Where a painting robot's arm turns on its shoulder, a large lip seal keeps overspray out of the joint. Something must keep that seal in the arm and shield it.

Radii and gaps in mm, about the joint's axis:
- The arm's flat face is free from radius 192, the seal's outside, to radius 209. It is aluminium and can be tapped.
- The shoulder's fixed lip, radius 186, stands inside the shield, which turns round it.
- The shoulder's fixed face is 12 in front of the arm's face. Nothing on the arm may touch it.
- A stop block stands directly on the arm's face. Its flanks are radial, 13° each side of its middle, and it covers the seal there.
- The load is light: the seal's own push, and washing down.
- Solvent and paint reach it.
- 400 a year.

A flat ring is enough, so it is laser-cut from 5 mm S235 and painted.

The inner radius is 188 mm. That leaves 2 mm to the fixed lip and covers the outer 4 mm of the seal, which can't walk out. The outer radius of 209 mm ends with the arm's face.

Thickness follows from the 12 mm gap: 5 mm of sheet and 6 mm of M6 screw head leave 1 mm to the shoulder.

Twenty-two screws stand at a radius of 200 mm, near the middle of the free band and about 54 mm apart, so the thin ring lies flat.

The ring is open for 13.5° each side of the stop block's middle. The block then sits on the arm's machined face, not on sheet, and has half a degree of clearance at each flank. The first and last screws are 3° from the cut ends and hold them down.

CAD program (FreeCAD, mm):

```python
"""Foot ring. It is open where the stop dog stands on the arm."""

import math
import FreeCAD as App
import Part
from FreeCAD import Vector

CLEAR = {3: 3.4, 4: 4.5, 5: 5.5, 6: 6.6, 8: 9, 10: 11, 12: 13.5, 16: 17.5, 20: 22}  # ISO 273
LIP_R = 186
L_DOG_HALF = 13
FOOT_R = 209
FOOT_RING_T = 5
FOOT_RING_CIRCLE = 400
FOOT_RING_SCREWS = 22


def polar(r, degrees):
    return Vector(r * math.cos(math.radians(degrees)), r * math.sin(math.radians(degrees)), 0)


FOOT_RING_GAP = L_DOG_HALF + 0.5  # degrees each way from the dog's middle
FOOT_RING_HOLES = [polar(FOOT_RING_CIRCLE / 2, FOOT_RING_GAP + 3 + k * (354 - 2 * FOOT_RING_GAP) / (FOOT_RING_SCREWS - 1)) for k in range(FOOT_RING_SCREWS)]

ring = Part.makeCylinder(FOOT_R, FOOT_RING_T)
ring = ring.cut(Part.makeCylinder(LIP_R + 2, FOOT_RING_T))
ring = ring.cut([Part.makeCylinder(CLEAR[6] / 2, FOOT_RING_T, p) for p in FOOT_RING_HOLES])

gap = Part.makePolygon([Vector(0, 0, 0), polar(2 * FOOT_R, -FOOT_RING_GAP), polar(2 * FOOT_R, FOOT_RING_GAP), Vector(0, 0, 0)])
ring = ring.cut(Part.Face(gap).extrude(Vector(0, 0, FOOT_RING_T)))

result = ring.removeSplitter()
Part.show(result)
```
